The granule hopper on our drone is filled through a screwed neck. The seal under its cap is yours: it must keep rain out and fertiliser dust in.

From the neck's axis, the mouth is 74 mm in diameter. Its rim is flat out to 81 mm and then rounds off to 90 mm. The cap's inside is about 93.2 mm in diameter at its roof, and its thread stands in to 91.7 mm below that. The cap has a 1.5 mm breather at its centre, which must stay open.

The seal has to stay in the cap when the cap is off, and it must not hang into the mouth. The cap is closed by hand many times a day, on a 5 mm pitch thread. Yearly need: 1,500.

A flat washer is enough for a seal against rain and dust, so I cut it from closed-cell silicone sponge sheet of medium firmness on a steel-rule die. Silicone stays soft outdoors and recovers after repeated closing.

The outside is 93.3 mm, slightly more than the cap's bore at its roof. The washer is pushed past the thread, which stands in 0.8 mm a side under it and keeps it in the cap. The tight fit alone can't be relied on, as a steel-rule die cuts soft sheet only to a few tenths of a millimetre. The bore is drawn at 74 mm, flush with the mouth, and leaves the breather free. But it has no margin: the die's few tenths and the cap's play on the neck can leave an edge hanging into the mouth. So the bore must become 76 mm, which gives 1 mm a side and still leaves 2.5 mm of the rim's flat to seal on.

The sheet is 1.5 mm thick. A squeeze of 0.25 mm closes it on the flat of the rim, which on a 5 mm pitch is only 18° of turn after first contact. The flat, from 74 to 81 mm, has 850 mm². Sponge presses on it with less than 0.1 MPa at this squeeze, so with 85 N at most, and friction on rim and thread then asks for about 3 N m at most. A hand manages that easily. Solid silicone of 50 Shore A would press with about 1 MPa, or 850 N, and its friction on the rim alone would take over 16 N m, so it won't do here.

CAD program (FreeCAD, mm):

```python
"""Cap gasket."""

import FreeCAD as App
import Part
from FreeCAD import Vector

FILLER_MOUTH = 74
CAP_BORE = 93.3
GASKET_T = 1.5

bore = FILLER_MOUTH
d = CAP_BORE
length = GASKET_T

result = Part.makeCylinder(d / 2, length).cut(Part.makeCylinder(bore / 2, length))
Part.show(result)
```
